Below the scanner slot at each end of a delivery robot, the bumper needs a lid that doesn't hide the ground from the scanner. Positions: x outward from the robot's middle, y from its centreline, z from the ground.

- The scanner's axis is at x 738. Its window spans z 356 to 394, and it looks up to 15° down.
- It stands in a well 132 mm across, in a cradle that takes four tapping screws from above, at x 708 and 768, y ±77.
- The bumper's 2 mm aluminium wall surrounds the part: inner faces at y ±463, and a nose at x 813 that falls back 17° to each side from y ±46, with inside radii of 118 mm at these two corners and 68 mm where it meets the sides. The part is joined to it for good.
- On the frame, M6 nuts face outward at x 500, y ±130 and ±390, z 396.
- Screw heads 10.5 mm across at z 411.5, y ±177 must stay free.
- 40 a year, outdoors.

Ahead of the scanner the surface has to fall at least as fast as its lowest beam. I let it fall 15° from x 668 outward: at the scanner's axis it lies at z 364, within the lower part of the window, and a beam 15° down then runs parallel to it. Straight to the side the view reaches only 2° down. Behind x 668 the sheet is level, at z 383, and there it does hide the ground.

At the back it turns up into a 22 mm flange with four 6.6 mm holes for the frame's nuts. The flange ends at z 405, just under the screw heads, whose lower edge is at 406.

The material is 2 mm 5052 aluminium, like the wall it is welded to. Laser cutting gives the outline and the 132 mm hole, and two bends do the rest, so no tool is needed for 40 a year. Four 4.5 mm holes screw the sheet to the cradle, which ties the scanner's mount to the bumper and steadies both.

CAD program (CadQuery, mm):

```python
"""Bumper top. Outward is -x here, so each x given above is negative; y and z are the same."""

import math
import cadquery as cq

HALF_W = 465
DECK_Z = 500
COVER_T = 2
SLOT_X = 502  # the lidar slots run from here to nose and tail
SLOT_LOW = 383
SLOPE_X = 668  # the bumper top falls from here outward, for the lidar's fan
BUMPER_FALL = 15
CORNER_R = 70
NOSE_X, NOSE_VEE, NOSE_FLAT, NOSE_R = 815, 17, 46, 120
COVER_FLANGE = 22
COVER_SCREW_Y = (-390, -130, 130, 390)
BUMPER_SCREW_Z = 396
LIDAR_X = 738
WELL_R = 66
WELL_SCREWS = (60, 154)
CLEAR = {4: 4.5, 6: 6.6}


def sin(degrees):
    return math.sin(math.radians(degrees))


def cos(degrees):
    return math.cos(math.radians(degrees))


def tan(degrees):
    return math.tan(math.radians(degrees))


def nose_line(inset=0, back=SLOT_X):
    """The nose in plan from its left side to its right, as sharp corners."""
    side = HALF_W - inset
    half = [(-back, side), (facet_x(side, inset), side), (inset - NOSE_X, NOSE_FLAT - inset * tan(NOSE_VEE / 2))]
    return [(x, -y) for x, y in half] + half[::-1]


def facet_x(y, inset=0):
    return (abs(y) - NOSE_FLAT) * tan(NOSE_VEE) + inset / cos(NOSE_VEE) - NOSE_X


BEYOND = NOSE_X + 20
BUMPER_LINE = [(-BEYOND, SLOT_LOW - (BEYOND - SLOPE_X) * tan(BUMPER_FALL)), (-SLOPE_X, SLOT_LOW)]
FLANGE_TOP = SLOT_LOW + COVER_FLANGE

inside_nose = (
    cq.Workplane("XY")
    .polyline(nose_line(COVER_T, SLOT_X - 10))
    .close()
    .extrude(DECK_Z)
    .edges("|Z and (not <X) and (not >X)")
    .fillet(CORNER_R - COVER_T)
    .edges("|Z and <X")
    .fillet(NOSE_R - COVER_T)
)

# the space over the sheet, with the bends rounded
above = (
    cq.Workplane("XZ")
    .polyline([*BUMPER_LINE, (-SLOT_X, SLOT_LOW), (-SLOT_X, FLANGE_TOP), (-BEYOND, FLANGE_TOP)])
    .close()
    .extrude(HALF_W, both=True)
    .edges(cq.selectors.NearestToPointSelector((-SLOPE_X, 0, SLOT_LOW)))
    .fillet(2 * COVER_T)
    .edges(cq.selectors.NearestToPointSelector((-SLOT_X, 0, SLOT_LOW)))
    .fillet(COVER_T)
    .intersect(inside_nose)
)

# its faces towards the bumper and the flange, thickened square to the skin
sheet = (
    above.faces()
    .filter(lambda f: f.normalAt().dot(cq.Vector(1, 0, -1)) > 0.5)
    .map(lambda f: f.thicken(COVER_T))
    .combine()
)

# the sloping top, from the lidar's axis
bumper_top = cq.Plane(
    origin=(-LIDAR_X, 0, SLOT_LOW - (LIDAR_X - SLOPE_X) * tan(BUMPER_FALL)),
    xDir=(cos(BUMPER_FALL), 0, sin(BUMPER_FALL)),
    normal=(-sin(BUMPER_FALL), 0, cos(BUMPER_FALL)),
)
well = cq.Workplane(bumper_top).circle(WELL_R).extrude(8, both=True)
cradle_screws = (
    cq.Workplane(bumper_top)
    .rarray(WELL_SCREWS[0] / cos(BUMPER_FALL), WELL_SCREWS[1], 2, 2)
    .circle(CLEAR[4] / 2)
    .extrude(8, both=True)
)
flange_screws = (
    cq.Workplane("YZ", origin=(-SLOT_X, 0, BUMPER_SCREW_Z))
    .pushPoints([(y, 0) for y in COVER_SCREW_Y])
    .circle(CLEAR[6] / 2)
    .extrude(8, both=True)
)

result = sheet.cut(well).cut(cradle_screws).cut(flange_screws)
```
